Inside a robot's rolling forearm, a 30 mm torch cable has to slide without touching four 5 mm motor leads that lie around it, so 1,500 arms a year each need a still guide between them. It is held at the rear only, in an aluminium ring with a socket of 40.2 mm bore and 14 mm depth; from the socket's floor, a turning bore of 57 mm surrounds it up to 140 mm and one of 88 mm beyond, and the leads are taken over by a comb at 440 mm. At the free tip the cable can press sideways with 50 N, through a plastic bush with a 36 mm spigot.

A plain tube does this: 40 mm outside, 36 mm inside, 398 mm long. It leaves 3 mm round the cable and 8.5 mm to the turning bore, enough for the 5 mm leads and their ties. It ends 42 mm before the comb. Beyond the narrow bore, the leads have free length round it to take up the forearm's roll.

The load is small. 50 N at the tip, 384 mm from the socket's mouth, makes 19 N m; over a section modulus of 2,160 mm³ that is 9 MPa, and the tip moves 0.3 mm. A 2 mm wall is therefore plenty, even where welding softens the metal.

6061 is a stock tube alloy and welds to the aluminium ring, so the tube is only sawn to length and deburred, as the cable slides over its rear edge. It has no holes or thread: the ring carries the fastening, and the bush pushes into the bore. Once welded, both are black anodised against the cable's rubbing.

The part in build123d (millimetres):

```python
"""Conduit. It lies along z, with its rear end on the socket's floor at z = 72."""

from math import radians, tan
from typing import NamedTuple
from build123d import *

EDGE_BREAK = 0.5
SQUEEZED = 0.8  # the share of its cord that an O-ring keeps
POINT = 140  # drill point


def sign(v):
    return 1 if v > 0 else -1


class Seat(NamedTuple):
    """A round cut from top to floor: a faced boss, a register or a bearing seat. cored: the hole that is there already."""
    frame: Plane
    top: float
    floor: float
    d: float
    at: tuple = (0, 0)
    cored: float = 0
    lead: float = 0


class Flat(NamedTuple):
    """A milled face, pocket or key seat over span = (u0, u1, v0, v1)."""
    frame: Plane
    top: float
    floor: float
    span: tuple
    corner: float = 11


class Groove(NamedTuple):
    """An O-ring's groove in a face, along a rounded rectangle."""
    frame: Plane
    top: float
    way: int
    span: tuple
    corner: float
    cord: float = 1.5
    width: float = 2

    @property
    def floor(self):
        return self.top + self.way * SQUEEZED * self.cord


class Rim(NamedTuple):
    """The edge round a face or an opening, broken all along. at: a point near that edge."""
    frame: Plane
    top: float
    way: int
    at: tuple

    @property
    def floor(self):
        return self.top + self.way * EDGE_BREAK


class Holes(NamedTuple):
    """Drilled holes, with a thread (size, depth), a counterbore (diameter, depth), a countersink or a reamed depth. With d = 0, the counterbore alone."""
    frame: Plane
    top: float
    floor: float
    points: tuple
    d: float
    thread: tuple = ()
    counterbore: tuple = ()
    countersink: float = 0
    reamed: float = 0
    fine_pitch: float = 0


LID_FACE = 70
CONDUIT_D, CONDUIT_BORE, CONDUIT_SPAN = 40, 36, (LID_FACE + 2, 470)  # it stands still inside the rolling forearm, and parts the torch cable from the motor leads


def outline(plane, points, corner=0):
    """A face on plane through points (u, v) or (u, v, corner radius)."""
    with BuildSketch() as sketch:
        add(Face(Wire.make_polygon([p[:2] for p in points])))
        for p in points:
            if r := (p[2] if len(p) > 2 else corner):
                fillet(sketch.vertices().sort_by_distance((*p[:2], 0))[0], r)
    return plane * sketch.sketch.face()


def corners(u0, u1, v0, v1):
    return (u0, v0), (u1, v0), (u1, v1), (u0, v1)


def prism(frame, points, z0, z1, corner=0, edge=0):
    with BuildPart() as part:
        extrude(outline(frame.offset(z0), points, corner), z1 - z0, dir=frame.z_dir)
        if edge:
            ends = part.faces().sort_by(Axis(frame.origin, frame.z_dir))
            fillet(ends[0].edges() + ends[-1].edges(), edge)
    return part.part


def spun(points):
    """Points (radius, z) revolved about z."""
    return Solid.revolve(Face(Wire.make_polygon([(r, 0, z) for r, z in points])), 360, Axis.Z)


def ring(bore, d, z0, z1):
    return spun(corners(bore / 2, d / 2, z0, z1))


def facing(frame, at, z, way=1):
    return Plane(frame.from_local_coords((*at, z)), frame.x_dir, frame.z_dir * way).location


def removed(cut):
    """What one cut takes away."""
    way, depth = sign(cut.top - cut.floor), abs(cut.top - cut.floor)
    if isinstance(cut, Flat):
        return [prism(cut.frame, corners(*cut.span), *sorted((cut.top, cut.floor)), cut.corner)]
    if isinstance(cut, Groove):
        outer, inner = (Flat(cut.frame, cut.top, cut.floor, tuple(v + s * more for v, s in zip(cut.span, (-1, 1, -1, 1))), cut.corner + more) for more in (cut.width / 2, -cut.width / 2))
        return [removed(outer)[0] - removed(inner)[0]]
    r = cut.d / 2
    if isinstance(cut, Seat):
        wall, points = [(r + cut.lead, 0)] + [(r, -cut.lead)] * bool(cut.lead) + [(r, -depth), (0, -depth)], [cut.at]
    else:
        wide, deep = cut.thread or cut.counterbore or (cut.d + 0.2, cut.reamed)
        mouth = [(wide / 2, 0), (wide / 2, -deep), (r, -deep)] if deep else [(cut.countersink / 2, 0), (r, r - cut.countersink / 2)] if cut.countersink else [(r, 0)]
        wall, points = mouth + [(r, -depth), (0, -depth - r / tan(radians(POINT / 2)))] * bool(r), cut.points
    tool = spun([(0, 0), *wall])
    return [facing(cut.frame, p, cut.top, way) * tool for p in points]


def rim_of(shape, cut):
    """A rim's wire, and whether it lies round an opening."""
    level, near = cut.frame.offset(cut.top), cut.frame.from_local_coords((*cut.at, cut.top))
    faces = [face for face in shape.faces().filter_by(level) if level.contains(face.center(), 0.001)]
    return min(((wire, wire in face.inner_wires()) for face in faces for wire in face.wires()), key=lambda rim: rim[0].distance_to(near))


def rim_chamfer(shape, cut, over=0.2):
    """What a chamfer takes from a rim; it runs out past a drafted wall."""
    wire, opening = rim_of(shape, cut)
    out, down = sign(not opening), cut.frame.z_dir * cut.way
    land = Face(wire.offset_2d(-out * (EDGE_BREAK + over), Kind.INTERSECTION)).translate(down * -over)
    neutral, cone = Plane(land.center(), z_dir=down), Solid.extrude(land, down * (EDGE_BREAK + 3 * over))
    cone = cone.draft(cone.faces().filter_by(neutral, reverse=True), neutral, -45 * out)
    wall = Solid.extrude(Face(wire.offset_2d(out * over, Kind.INTERSECTION)), down * (EDGE_BREAK + 2 * over))
    return cone - wall if opening else wall - cone


blank = ring(CONDUIT_BORE, CONDUIT_D, *CONDUIT_SPAN)
cuts = {}

with BuildPart() as part:
    add(blank)
    for kind in (Flat, Groove, Seat, Holes):
        if tools := [solid for cut in cuts.values() if isinstance(cut, kind) for solid in removed(cut)]:
            add(tools, mode=Mode.SUBTRACT)
    for tool in [rim_chamfer(part.part, cut) for cut in cuts.values() if isinstance(cut, Rim)]:
        add(tool, mode=Mode.SUBTRACT)

result = part.part
```
